The circuit board of a moving pipette needs a cover against hands and splashes. The board is 37 x 116 x 1.6 and stands on 2.5 mm spacers before the left face of a drive body. The body is 38 wide and 76 high; above it stand a motor 35.2 wide and, from 110 up, a cap 38 wide. From the body's lower edge and middle line, the board's centre is 62 up, and M3 threads lie 13 to either side, at 9 and 62 up. Below the lower edge a head is turned by hand when it is changed. A 3 mm cable hangs in a plane 28 behind the middle line, 6 from the body's face, and flexes at radii down to 23 as the pipette moves. It must be tied at 117.5 up, then goes over the top and down to a plug 10 behind the middle line. Plugs need 6 mm over the board. Make 150 a year.

A box with bosses, a tie point and a flared cable guide would need a mould with slides. For 150 a year it is printed in PA12 powder and dyed black.

It measures 13 x 42 x 122 without the cable guide, has walls of 1.6 and is open toward the body. That leaves 7.3 mm over the board for plugs. Four bosses reach from the outer wall to the board, so the same M3 screws hold case, board and spacers. The lower end stops 1 mm above the body's edge, clear of the turning head.

At the back a saddle takes the tie. Below it two cheeks flare at a radius of 24, so the cable's bend starts on a curve and does not kink at the tie. A slot in the roof, 4 wide and open toward the body, lets the cable down to its plug.

The printed case alone would not keep splashes out, so silicone closes it once it is screwed on and its cable plugged in. Beside the cable the slot leaves a hole of 4 x 4.6 over the plug, and the side walls, 38.8 apart inside, miss the body by 0.4 and the motor by 1.8 on each side. The cap's opening for the motor's leads, 9 wide, also reaches 1 above the roof. The slot is filled round the cable with non-sag neutral-cure silicone, through the full 1.6 of the roof. A bead of the same closes both side walls against body, motor and cap, and the roof against the cap, over the whole 9 x 1 of that opening. The bead is widest at the motor, where it spans 3.3 to the bevelled corners. The silicone is cut when the case comes off, and laid anew.

The part in CadQuery (millimetres):

```python
"""Board case. Its zero lies on the body's left face and middle line, 62 above the body's lower edge; the case reaches toward -x, with its back toward +y and its roof toward +z."""

import cadquery as cq

CLEARANCE, COUNTERSINK = 3.4, 6.8  # M3, ISO10642
TIE_W, TIE_T, SADDLE_T = 2.5, 0.9, 2  # a cable tie, and the saddle that it draws its cable to
BOARD_T = 1.6
LOOP_D = 3
LOOP_BEND = 3 * LOOP_D
DUCT_BORE = 4
HEAD_Y = 224
BODY_Z = 394
CASE, CASE_WALL, CASE_GAP = (13, 42, 122), 1.6, 2.5
CASE_LIFT = 1  # the head's neck turns under the case
HEAD_BOARD_HOLES = [(y, z) for y in (-13, 13) for z in (-53, 0)]
CASE_Z = BODY_Z + CASE_LIFT + CASE[2] / 2
LOOP_Y = 252 - HEAD_Y
PLUG_X, CASE_TIE_Z, CHEEKS = -CASE_GAP - BOARD_T - 2, 511.5 - CASE_Z, (9, 10)  # the loop is tied to the case's back, over two flared cheeks

deep, wide, high = CASE
case = cq.Workplane("YZ").rect(wide, high).extrude(-deep).edges("|X").fillet(2)
cavity = (
    cq.Workplane("YZ")
    .rect(wide - 2 * CASE_WALL, high - 2 * CASE_WALL)
    .extrude(CASE_WALL - deep)
    .edges("|X")
    .fillet(0.6)  # a bead of silicone closes sides and roof against body, motor and cap
)
bosses = (
    cq.Workplane("YZ", origin=(-deep, 0, 0))
    .pushPoints(HEAD_BOARD_HOLES)
    .circle(4.2)
    .extrude(deep - CASE_GAP - BOARD_T)
)
case = (
    case.cut(cavity)
    .union(bosses)
    .copyWorkplane(cq.Workplane("ZY", origin=(-deep, 0, 0)))
    .pushPoints([(z, y) for y, z in HEAD_BOARD_HOLES])
    .cskHole(CLEARANCE, COUNTERSINK, 90)
)

# cable way in the roof, over the bus plug; silicone fills it round the cable
cable_way = (
    cq.Workplane("XY", origin=(0, LOOP_Y - 2 * LOOP_BEND, high / 2))
    .slot2D(-2 * PLUG_X + DUCT_BORE, DUCT_BORE)
    .extrude(-CASE_WALL)
)

back, (across, long) = wide / 2, CHEEKS
top, throat = CASE_TIE_Z - TIE_W, LOOP_D / 2 + 0.2

# a rib from the back to the loop's cable, with an eye for the tie
seat = LOOP_Y - LOOP_D / 2
saddle = (
    cq.Workplane("YZ", origin=(PLUG_X, 0, CASE_TIE_Z))
    .moveTo((back + seat) / 2, 0)
    .rect(seat - back, 2 * (TIE_W + 1))
    .moveTo(seat - SADDLE_T - (TIE_T + 0.4) / 2, 0)
    .rect(TIE_T + 0.4, TIE_W + 0.5)
    .extrude(LOOP_D / 2, both=True)
)

cheeks = (
    cq.Workplane("XZ", origin=(PLUG_X, back, top - long / 2))
    .rect(across, long)
    .extrude(back - LOOP_Y - LOOP_D / 2)
    .edges("|Y")
    .fillet(1)
)

# the cheeks keep the loop's bend off the tie
bend = 0.4 * long
groove = (
    cq.Workplane("XZ", origin=(PLUG_X, LOOP_Y + LOOP_D / 2, top))
    .polyline([
        (-LOOP_D, -long), (LOOP_D, -long), (throat, -bend),
        (throat, 0), (-throat, 0), (-throat, -bend),
    ])
    .close()
    .extrude(LOOP_D)
    .edges("|Y")
    .filter(lambda e: abs(e.Center().z - (top - bend)) < 0.01)
    .fillet(8 * LOOP_D)
)

result = case.cut(cable_way).union(saddle).union(cheeks).cut(groove)
```
